A robot's main harness twists along the axes of three joints. It has to be gripped at both ends of each twisting stretch.

Requirements, from the joint axis and the top of the two supports:
- supports: spacers 8 mm across with M3 screws through them, 35 mm apart, one on each side of the axis; at one of the six places a flat plate lies on them;
- harness: 11.5 mm thick, its centre held on the axis, strapped 10 mm above the supports;
- the part is fitted first, and the harness must go in from the side;
- twist of up to 170° either way in 272 mm; the strap must not slip along;
- inside covers, dry;
- six per robot, 6,000 a year.

A harness that goes in from the side rules out a closed ring. The foot is therefore a ring of 42 mm outside and 27 mm inside, cut away 4 mm past the line of the screws. Both screw holes stay whole, and the harness slips in through the open side.

From the closed side a tongue is bent up beside the axis. Its face stands 6 mm off the axis: half of the 11.5 mm harness plus 0.25 mm, so a strapped bundle lies practically central and twists without being swung round.

The tongue is 12 mm wide and 14.5 mm high. Notches at 10 mm leave a 7 mm neck that keeps the cable tie at its height. Laser-cut S355 of 1.52 mm needs just one bend, and zinc plating protects the cut edges.

CAD program (CadQuery, mm):

```python
"""Tie post. Its tongue holds the harness on the joint's axis."""

import cadquery as cq

CLEARANCE = {2: 2.4, 2.5: 2.9, 3: 3.4, 4: 4.5, 5: 5.5, 6: 6.6, 8: 9, 10: 11, 12: 12.3}
TIE_T = 1.52
TIE_RING = 42
TIE_BORE = 27
TIE_PCD = 35
TIE_W = 12
TIE_NECK = 7
TIE_NOTCH = 4
TIE_BAR_BACK = 4
TIE_POST_OFF = 6
TIE_POST_AT = 10
TIE_POST_H = 14.5


def bent_strip(corners_of_section, thickness, width, bends, plane):
    """Extrudes a sheet's section; bends are its (inner, outer) corners, rounded to one and two thicknesses."""
    strip = cq.Workplane(plane).polyline(corners_of_section).close().extrude(width / 2, both=True)
    for pair in bends:
        for corner, radius in zip(pair, (thickness, 2 * thickness)):
            spot = cq.Workplane(plane).plane.toWorldCoords(corners_of_section[corner])
            strip = strip.edges(cq.selectors.NearestToPointSelector(spot.toTuple())).fillet(radius)
    return strip


def tie_post_foot():
    """An open ring, into which the harness is laid from the side."""
    return (
        cq.Sketch()
        .circle(TIE_RING / 2)
        .circle(TIE_BORE / 2, mode="s")
        .push([(TIE_BAR_BACK + TIE_RING / 2, 0)])
        .rect(TIE_RING, TIE_RING, mode="s")
        .reset()
        .push([(0, TIE_PCD / 2), (0, -TIE_PCD / 2)])
        .circle(CLEARANCE[3] / 2, mode="s")
        .reset()
    )


face, back, root = -TIE_POST_OFF, -TIE_POST_OFF - TIE_T, -TIE_PCD / 2
foot = cq.Workplane("XY").placeSketch(tie_post_foot()).extrude(TIE_T)
tongue = bent_strip(
    [(root, 0), (face, 0), (face, TIE_POST_H), (back, TIE_POST_H), (back, TIE_T), (root, TIE_T)],
    TIE_T, TIE_W, [(4, 1)], "XZ",
)
notches = (
    cq.Workplane("YZ", origin=(back, 0, 0))
    .pushPoints([(TIE_W / 2, TIE_POST_AT), (-TIE_W / 2, TIE_POST_AT)])
    .rect(TIE_W - TIE_NECK, TIE_NOTCH)
    .extrude(face - back)
)

result = foot.union(tongue).cut(notches)
```
